Needed: the lower half of a drone's front right arm, 50,000 a year. It closes a hollow upper half, presses the motor up into it, and carries a rotor bearing and a landing leg.

Datum: rotor axis at the joint plane; x outward, y aft, z up, mm.
- Upper half: pod 23 across, beam 12 wide at the pod and 20 at the root, 1.0 walls. It takes 1.4 x 5 screws from below at (9.4, -4.4), (-44, -8.7) and (-69, 0); the last boss ends at z 1.4.
- Bush: 5 x 2, top face z -2.
- Motor: 8.5 across, axis z 3.5, x -29.6 to -9.6. It needs cooling air.
- Leg: top face z -5; sockets 7.1 across at x 1.5 and 4.5 at x -2.2, 3 deep.
- Hinge post: 5.1 across at (-83.0, 6.3). The bracket under it starts at z -1.05.
- Body flank: the line through (-83.3, 0) and (-90.8, 10).
- Foot load: 3 N upward.

The hinge bracket leaves only 1 mm under the joint, so the beam is a flat 1 mm floor. The pod end drops to a 5 mm deep cup. I mould both in one piece of ABS.

A seat 4.94 mm across grips the bush. Below the cup a hollow two-lobed spigot, 0.1 mm smaller than the leg's sockets, gives cement its gap and keeps the leg from turning.

The motor's lowest line is 0.75 mm below the joint. I sink a bed 1.75 mm deep under it, which leaves 1 mm for a foam pad 1.5 mm thick; squeezed by a third, the pad pushes the motor up. A shallow blister keeps 1 mm of wall there. Three slots of 9.2 x 6 mm let air in behind the motor.

Lips inside the beam and tabs in the cup line up the halves. The screw heads are sunk, so nothing catches as the arm folds. The root is cut along the body's flank.

The part in CadQuery (millimetres):

```python
"""Lower arm front right. The rotor's axis is x = y = 0; z counts from the leg's foot, so the joint plane is z = 35.5."""

import math
import cadquery as cq

WALL = 1.0
DRAFT = 0.6  # ribs, bosses and inner walls
SMALL_CLEAR = 1.6
COUNTERBORE = 3.1
FLANK = 23.5
ARM_X, HEADING, LENGTH, LUG, ROOT_SCREW, BULGE = 90, -37, 83, -44, -69, -25
POD_D = 23
POD_BOTTOM = 30.5
ARM_SEAM = 35.5
ARM_BOTTOM = ARM_SEAM - WALL
BEAM_ROOT = 20
BEAM_TIP = 12
LUG_D, LUG_OUT, LUG_BOTTOM = 5, 0.9, 33.2
BULGE_D = 6.4
BULGE_R = 10.4
ROOT_BOSS_Z = 36.9
AIR_SLOTS, AIR_SLOT, AIR_SLOT_X, AIR_SLOT_PITCH = 3, (9.2, 6), -38.5, 10.6  # under the beam, for the motor's cooling air
LEG_LOBES = ((1.5, 9.2), (-2.2, 6.6))  # x, diameter at the top
SPIGOT, LEG_BORE = 3, 2.1  # depth; the socket is this much under a lobe's diameter
PIVOT_D = 5
BARREL_R = 4
MOTOR_D = 8.5
MOTOR_L = 20
MOTOR_X = -9.6
MOTOR_Z = 39
PAD_FITTED = 1
MOTOR_PAD_Z = MOTOR_Z - MOTOR_D / 2 - PAD_FITTED
BUSH_D = 5
BUSH_L = 2
BUSH_PRESS = 0.06
LOW_BUSH_Z = POD_BOTTOM + WALL


def tan(degrees):
    return math.tan(math.radians(degrees))


def polar(r, degrees):
    return r * math.cos(math.radians(degrees)), r * math.sin(math.radians(degrees))


def prism(corners, z0, z1):
    return cq.Workplane("XY", origin=(0, 0, z0)).polyline(corners).close().extrude(z1 - z0)


def block(x0, x1, width, z0, z1, draft, radius=0.0):
    """A rectangle astride the x axis at z0, drawn in by the draft on its way to z1."""
    sketch = cq.Sketch().rect(x1 - x0, width)
    if radius:
        sketch = sketch.vertices().fillet(radius)
    return cq.Workplane("XY", origin=((x0 + x1) / 2, 0, z0)).placeSketch(sketch).extrude(z1 - z0, taper=draft)


def post(at, d, z0, z1, draft=DRAFT):
    """A round boss or cored hole, d across at z0 and narrower at z1."""
    high = abs(z1 - z0)
    way = cq.Vector(0, 0, 1 if z1 > z0 else -1)
    return cq.Workplane(obj=cq.Solid.makeCone(d / 2, d / 2 - high * tan(draft), high, cq.Vector(*at, z0), way))


def knob(at, d, z0, z1, draft, edge):
    """A round boss whose far edge, at the bottom, is rounded."""
    return post(at, d, z0, z1, draft).faces("<Z").edges().fillet(edge)


def bore(at, d, z0, z1):
    return cq.Workplane("XY", origin=(*at, z0)).circle(d / 2).extrude(z1 - z0)


def lead_in(at, d, z, way, size=0.3):
    """The chamfer at the mouth of a bore that runs from z the given way."""
    return post(at, d + 2 * size, z, z + way * size * 1.5, 45)


def flank_x(y, inset=0.0):
    """Where the body's flank crosses the line y of the arm's frame."""
    c, s = polar(1, HEADING)
    return (FLANK + inset - ARM_X + y * s) / c


def half_width(x, inset=0.0):
    return (BEAM_TIP + (BEAM_ROOT - BEAM_TIP) * (x + POD_D / 2) / (POD_D / 2 - LENGTH)) / 2 - inset


SWING_Y = BEAM_ROOT / 2 - BARREL_R + 0.3
SWING = (flank_x(SWING_Y, BARREL_R), SWING_Y)  # the front hinge on its arm


def root_limit():
    """What lies outside the body's flank; its aft corner is the hinge's barrel."""
    reach = BEAM_ROOT
    rise = half_width(1) - half_width(0)
    aft = SWING[1] + BARREL_R
    y = aft + rise * (flank_x(aft) - SWING[0])
    corners = [(flank_x(-reach), -reach), (reach, -reach), (reach, aft + rise * (reach - SWING[0])), (flank_x(y), y)]
    return prism(corners, ARM_BOTTOM, ARM_SEAM).edges("<X").fillet(BARREL_R)


def leg_section(under, z0, z1):
    (x0, d0), (x1, d1) = LEG_LOBES
    return bore((x0, 0), d0 - under, z0, z1).union(bore((x1, 0), d1 - under, z0, z1))


bulge = polar(BULGE_R, BULGE)
lug = (LUG, -half_width(LUG) - LUG_OUT)
root = (ROOT_SCREW, 0)
# place and the height of the seat
arm_screws = [(bulge, ARM_SEAM - 1.1), (lug, ARM_SEAM - 1.1), (root, ROOT_BOSS_Z - 1.1)]
tail, motor_end = -LENGTH - 14, MOTOR_X - MOTOR_L

part = prism(
    [(tail, -half_width(tail)), (-5, -half_width(-5)), (-5, half_width(-5)), (tail, half_width(tail))],
    ARM_BOTTOM, ARM_SEAM,
).intersect(root_limit())
part = (
    part.union(knob((0, 0), POD_D, ARM_SEAM, POD_BOTTOM, 1.5, 0.7))
    .union(knob(bulge, BULGE_D, ARM_SEAM, POD_BOTTOM, 1.5, 0.4))
    .union(post(lug, LUG_D, ARM_SEAM, LUG_BOTTOM, 1))
    .union(block(motor_end - 2, 2.6 - POD_D / 2, 8.4, ARM_BOTTOM, MOTOR_PAD_Z - WALL, 30, 1.5))  # blister under the motor
)

cup = post((0, 0), POD_D - 2 * WALL, ARM_SEAM, LOW_BUSH_Z, 1.5)
part = part.cut(cup.cut(post(bulge, COUNTERBORE + 2 * WALL, POD_BOTTOM, ARM_SEAM)))

# tabs that centre the cap on the cup
for angle in (-100, 100, -1.6 * BULGE):
    tab = block(POD_D / 2 - 2.3, POD_D / 2 - WALL - 0.03, 1.2, POD_BOTTOM + 0.5, ARM_SEAM + 1.2, DRAFT)
    rib = block(POD_D / 2 - 1.6, POD_D / 2 - 0.6, 1.0, LOW_BUSH_Z - 0.2, ARM_SEAM, DRAFT)
    part = part.union(tab.rotate((0, 0, 0), (0, 0, 1), angle)).union(rib.rotate((0, 0, 0), (0, 0, 1), angle))

# lips inside the beam
a, b = ROOT_SCREW - 2, motor_end - 3
for s in (1, -1):
    lip = [(a, s * half_width(a, 1.1)), (b, s * half_width(b, 1.1)), (b, s * half_width(b, 2)), (a, s * half_width(a, 2))]
    part = part.union(prism(lip, ARM_SEAM, ARM_SEAM + 0.8))

part = part.cut(block(motor_end - 0.3, 2 - POD_D / 2, 5.6, ARM_SEAM, MOTOR_PAD_Z, 3))  # bed of the motor's pad
part = part.cut(
    cq.Workplane("XY", origin=(0, 0, ARM_BOTTOM))
    .pushPoints([(AIR_SLOT_X - k * AIR_SLOT_PITCH, 0) for k in range(AIR_SLOTS)])
    .slot2D(*AIR_SLOT)
    .extrude(WALL)
)

# press seat of the lower bush
bush_top = LOW_BUSH_Z + BUSH_L
part = (
    part.union(post((0, 0), BUSH_D + 2.2, LOW_BUSH_Z, bush_top))
    .cut(bore((0, 0), BUSH_D - BUSH_PRESS, bush_top, LOW_BUSH_Z))
    .cut(lead_in((0, 0), BUSH_D - BUSH_PRESS, bush_top, -1))
)

part = part.union(leg_section(LEG_BORE + 0.1, POD_BOTTOM, POD_BOTTOM - SPIGOT + 0.2))
part = part.cut(leg_section(LEG_BORE + 2 * WALL, POD_BOTTOM, POD_BOTTOM - SPIGOT))

part = part.union(post(root, COUNTERBORE + 2 * WALL, ARM_SEAM, ROOT_BOSS_Z))
for at, seat in arm_screws:
    part = part.cut(post(at, COUNTERBORE, POD_BOTTOM, seat)).cut(bore(at, SMALL_CLEAR, seat, ROOT_BOSS_Z))

part = part.cut(bore(SWING, PIVOT_D + 0.2, ARM_BOTTOM, ARM_SEAM))

result = part
```
